A segment display of 33 x 16.4 mm, whose rear glass is 33 x 13.8 mm, must be lit evenly from behind by a single small lamp that stands on the circuit board, just beyond one short end. The lit view is 31 x 10.8 mm, about the rear glass's middle. Between glass and board there are 1.7 mm, of which a matt film under the glass and a white film on the board take 0.1 mm each; a fence leaves 33.4 mm along the display, and a connector strip runs 0.3 mm outside one long edge of the rear glass. The gauge it serves is used at 0 to 40 °C and sells 20,000 a year.

With the lamp at one end, light must travel the display's length and leave forward a little at a time. I use clear acrylic, injection-moulded in a polished tool: a plate of 33 x 13.8 mm, 1.3 mm thick, which leaves 0.2 mm free in the stack so that it is not clamped.

A hollow of 2 mm radius, 0.5 mm deep, in the lit edge spreads the beam sideways. On the back, 31 V grooves of 90° lie across the plate, 1 mm apart, and turn the light toward the glass. Equal grooves would take most of it near the lamp, so they deepen from 0.03 mm there to 0.2 mm at the far end.

The grooves stop 0.5 mm short of the long edges. Their tool is cut into the core, and they release straight. The melt enters at the end away from the lamp, which keeps the lit edge clean.

The part in FreeCAD (millimetres):

```python
"""Light guide. It lies dry between its two films, in the display's fence."""

import math

import FreeCAD as App
import Part
from FreeCAD import Vector

DRAFT = 1
LCD_L = 33
LCD_W = 13.8
GUIDE_T = 1.3
GUIDE_R = 0.5
LENS_R = 2
LENS_DEPTH = 0.5
PRISM_PITCH, PRISM_COUNT, PRISM_FIRST, PRISM_LAST = 1, 31, 0.03, 0.2

inset = GUIDE_T * math.tan(math.radians(DRAFT))
x, y = LCD_L / 2, LCD_W / 2
corner_x, corner_y = x - GUIDE_R, y - GUIDE_R

# two drafted slabs cross, and quarter cones round the corners between them
long_slab = Part.Face(Part.makePolygon([
    Vector(-x, -corner_y, 0),
    Vector(x, -corner_y, 0),
    Vector(x - inset, -corner_y, GUIDE_T),
    Vector(-x + inset, -corner_y, GUIDE_T),
    Vector(-x, -corner_y, 0),
])).extrude(Vector(0, 2 * corner_y, 0))
wide_slab = Part.Face(Part.makePolygon([
    Vector(-corner_x, -y, 0),
    Vector(-corner_x, y, 0),
    Vector(-corner_x, y - inset, GUIDE_T),
    Vector(-corner_x, -y + inset, GUIDE_T),
    Vector(-corner_x, -y, 0),
])).extrude(Vector(2 * corner_x, 0, 0))
corners = []
for sx, sy, angle in [(1, 1, 0), (-1, 1, 90), (-1, -1, 180), (1, -1, 270)]:
    center = Vector(sx * corner_x, sy * corner_y, 0)
    corner = Part.makeCone(GUIDE_R, GUIDE_R - inset, GUIDE_T, center, Vector(0, 0, 1), 90)
    corner.rotate(center, Vector(0, 0, 1), angle)
    corners.append(corner)
guide = long_slab.multiFuse([wide_slab] + corners).removeSplitter()

# spreads the lamp's light
lens = Part.makeCone(LENS_R, LENS_R + inset, GUIDE_T, Vector(LCD_L / 2 + LENS_R - LENS_DEPTH, 0, 0))
guide = guide.cut(lens)

# V grooves in the back turn the light toward the display, and deepen away from the lamp to keep it even
prisms = []
for n in range(PRISM_COUNT):
    radius = PRISM_FIRST + (PRISM_LAST - PRISM_FIRST) * (n / (PRISM_COUNT - 1)) ** 3
    prism_x = ((PRISM_COUNT - 1) / 2 - n) * PRISM_PITCH
    profile = Part.makePolygon([
        Vector(prism_x + radius, -corner_y, 0),
        Vector(prism_x, -corner_y, radius),
        Vector(prism_x - radius, -corner_y, 0),
        Vector(prism_x, -corner_y, -radius),
        Vector(prism_x + radius, -corner_y, 0),
    ])
    prisms.append(Part.Face(profile).extrude(Vector(0, 2 * corner_y, 0)))
guide = guide.cut(prisms)

result = guide
Part.show(result)
```
